- Where it works: on a micro servo's output shaft, but turning about six times as fast as the shaft, so it must run free on it. The shaft is 0.7 mm, ground steel.
- It stands on a boss at height 0. The output gear's underside is at 2.0.
- Input: 9 teeth, module 0.15, on an axis 3.02 mm away, reaching up to 0.8.
- Output: 17 teeth, module 0.25, on that same axis, from 0.85 to 1.9.
- Teeth: 20 degrees; 0.02 of play in each centre distance; driving teeth shifted out by 0.2, driven teeth in by 0.2.
- Side room: walls 2.55 from the axis.
- Load: 3.9 mN m when the servo stalls on a full cell, for moments only.
- Greased, in damp air; 300,000 pieces a year.

Both neighbours turn on one axis 3.02 mm away, so both meshes must have the same centre distance. 40 teeth at module 0.15 and 24 at module 0.25 each give 3.0. That makes my wheel 31 teeth and my pinion 7.

The wheel is 4.9 over its tips, 0.1 clear of the walls, and 0.75 wide. The pinion takes the larger force: 3.9 / 0.875 = 4.5 N. Over 1.05 mm of face at module 0.25 that is 17 MPa, and a root factor of about 3.7 makes it about 62. Acetal yields at 65, so a short stall passes but a long one isn't allowed. Each gap ends in a full round to keep that factor down.

The bore is 0.72, leaving 0.29 mm of plastic under the roots. At 1.95 long, the gear ends 0.05 below the output gear and can carry it if it sinks.

It is moulded in one piece, with three gates sunk in the wheel's flat face.

The model, in FreeCAD:

```python
"""Third gear."""

import math
import FreeCAD as App
import Part
from FreeCAD import Vector


def step(point, distance, angle):
    """The point that lies at a distance and an angle from another."""
    return Vector(point[0] + distance * math.cos(math.radians(angle)), point[1] + distance * math.sin(math.radians(angle)), 0)


RUNNING_PLAY = 0.02
END_PLAY = 0.05
SMALL_LEAD_IN = 0.15
MESHES = [  # module, teeth of pinion and wheel, their addenda in modules, width
    (0.15, 9, 20, 1.1, 1.05, 0.7),
    (0.15, 9, 31, 1.1, 1.05, 0.7),
    (0.15, 9, 31, 1.1, 1.05, 0.75),
    (0.25, 7, 17, 1.0, 1.0, 1.05),
    (0.25, 7, 17, 1.0, 1.0, 2.35),
]
MODULES, PINIONS, WHEELS, PINION_ADDENDA, WHEEL_ADDENDA, FACES = zip(*MESHES)
PRESSURE_ANGLE, SHIFT, PINION_ROOT_ROOM, WHEEL_ROOT_ROOM = 20, 0.2, 0.1, 0.05  # each pinion is shifted out and its wheel in
WHEEL_GAP = 0.1
DIMPLE_D, DIMPLE_H, DIMPLES, DIMPLE_RING = 0.6, 0.2, 3, 0.6  # sunk gates in each wheel's web, on a ring of 0.6 x its pitch circle
SHAFT_D = 0.7
COUNTERSINK_ANGLE = 82


def gear_outline(module, teeth, shift, addendum, dedendum):
    """Involute teeth about the origin, the first on +X. Each gap ends in one full round, which runs into both flanks."""
    alpha = math.radians(PRESSURE_ANGLE)
    pitch_r = module * teeth / 2
    base_r, tip_r, root_r = pitch_r * math.cos(alpha), pitch_r + module * (addendum + shift), pitch_r - module * (dedendum - shift)

    def half_tooth(r):
        pressure = math.acos(min(base_r / r, 1))
        return math.degrees((math.pi / 2 + 2 * shift * math.tan(alpha)) / teeth + math.tan(alpha) - alpha - math.tan(pressure) + pressure)

    half_gap = math.radians(180 / teeth - half_tooth(base_r))
    round_r = root_r * math.cos(half_gap) / (1 - math.sin(half_gap))
    radial = base_r - round_r > module / 20  # a straight piece lies between the round and the involute
    start_r = base_r if radial else round_r
    middle_r = (2 * start_r + tip_r) / 3
    edges = []
    for k in range(teeth):
        middle = 360 * k / teeth
        flank = lambda r, side, turn=middle: step((0, 0), r, turn + side * half_tooth(r))
        if radial:
            edges.append(Part.LineSegment(flank(round_r, -1), flank(base_r, -1)).toShape())
        edges.append(Part.Arc(flank(start_r, -1), flank(middle_r, -1), flank(tip_r, -1)).toShape())
        edges.append(Part.Arc(flank(tip_r, -1), step((0, 0), tip_r, middle), flank(tip_r, 1)).toShape())
        edges.append(Part.Arc(flank(tip_r, 1), flank(middle_r, 1), flank(start_r, 1)).toShape())
        if radial:
            edges.append(Part.LineSegment(flank(base_r, 1), flank(round_r, 1)).toShape())
        edges.append(Part.Arc(flank(round_r, 1), step((0, 0), root_r, middle + 180 / teeth), flank(round_r, -1, middle + 360 / teeth)).toShape())
    return Part.Face(Part.Wire(edges))


def pinion_outline(mesh):
    return gear_outline(MODULES[mesh], PINIONS[mesh], SHIFT, PINION_ADDENDA[mesh], WHEEL_ADDENDA[mesh] + PINION_ROOT_ROOM)


def wheel_outline(mesh):
    return gear_outline(MODULES[mesh], WHEELS[mesh], -SHIFT, WHEEL_ADDENDA[mesh], PINION_ADDENDA[mesh] + WHEEL_ROOT_ROOM)


def gate_places(mesh):
    """Where a wheel is gated, in its flat face."""
    return [step((0, 0), DIMPLE_RING * MODULES[mesh] * WHEELS[mesh] / 2, 360 * k / DIMPLES) for k in range(DIMPLES)]


def gate_dimple():
    """Keeps the scar of a gate below the face."""
    return Part.makeCone(DIMPLE_D / 2, DIMPLE_D / 2 - DIMPLE_H / 4, DIMPLE_H)


number = 3
axle_d = SHAFT_D

length = FACES[number - 1] + WHEEL_GAP + FACES[number] + WHEEL_GAP - END_PLAY
bore_r = (axle_d + RUNNING_PLAY) / 2

wheel = wheel_outline(number - 1).extrude(Vector(0, 0, FACES[number - 1]))
pinion = pinion_outline(number).extrude(Vector(0, 0, length))
gear = wheel.fuse(pinion).removeSplitter()

for place in gate_places(number - 1):
    gear = gear.cut(gate_dimple().translated(place))

sink_r = bore_r + SMALL_LEAD_IN
gear = gear.cut(Part.makeCylinder(bore_r, length))
gear = gear.cut(Part.makeCone(sink_r, 0, sink_r / math.tan(math.radians(COUNTERSINK_ANGLE / 2))))

result = gear
Part.show(result)
```
